On a roll manipulator's turning column, an air fitting must be shielded from knocks by tools and hands working at one side. The column is a 168 mm tube; the fitting points straight out from it, has a 32 mm hexagon and ends 110 mm from the column's axis. The guard stands on a vertical rib 30° round from the fitting, 10 mm wide, whose outer face is 99 mm from the axis. Measured from the fitting's height there is 100 mm free above and 130 mm below, and 60 mm outward from the rib. It works indoors and carries no load but knocks; 60 are needed a year.

A flat plate standing edge-on to the rib is enough, so it is laser-cut from 6.35 mm S235 and welded along one edge; the weld needs no holes or screws in the rib.

It reaches 30 mm out, to 129 mm from the axis. Seen from the side, at 30°, that is 129 × cos 30° = 112 mm along the fitting's direction, just past its end at 110. A shorter plate would leave the push-in end bare.

The height is 115 mm, centred on the fitting, so about 40 mm stands above and below the hexagon. The two outer corners are rounded to 5 mm because hands work beside them. The inner corners stay square, for the full length of weld.

The model, in FreeCAD:

```python
"""Hose guard. Stands on a rib, beside the air fitting. Drawn lying flat: X points out from the column's axis, Y up from the fitting's height, Z through the plate."""

import FreeCAD as App
import Part
from FreeCAD import Vector

T6 = 6.35
COLUMN_D = 168
COLUMN_R = COLUMN_D / 2
TURRET_RIB_W = 15
GUARD_W = 30
GUARD_H = 115
CORNER_R = 5

root = COLUMN_R + TURRET_RIB_W

plate = Part.makeBox(GUARD_W, GUARD_H, T6, Vector(root, -GUARD_H / 2, 0))

# the two upright edges away from the column are rounded
outer_edges = [
    e for e in plate.Edges
    if abs(e.BoundBox.XMin - (root + GUARD_W)) < 0.01 and e.BoundBox.ZLength > T6 / 2
    and e.BoundBox.YLength < 0.01
]

result = plate.makeFillet(CORNER_R, outer_edges)
Part.show(result)
```
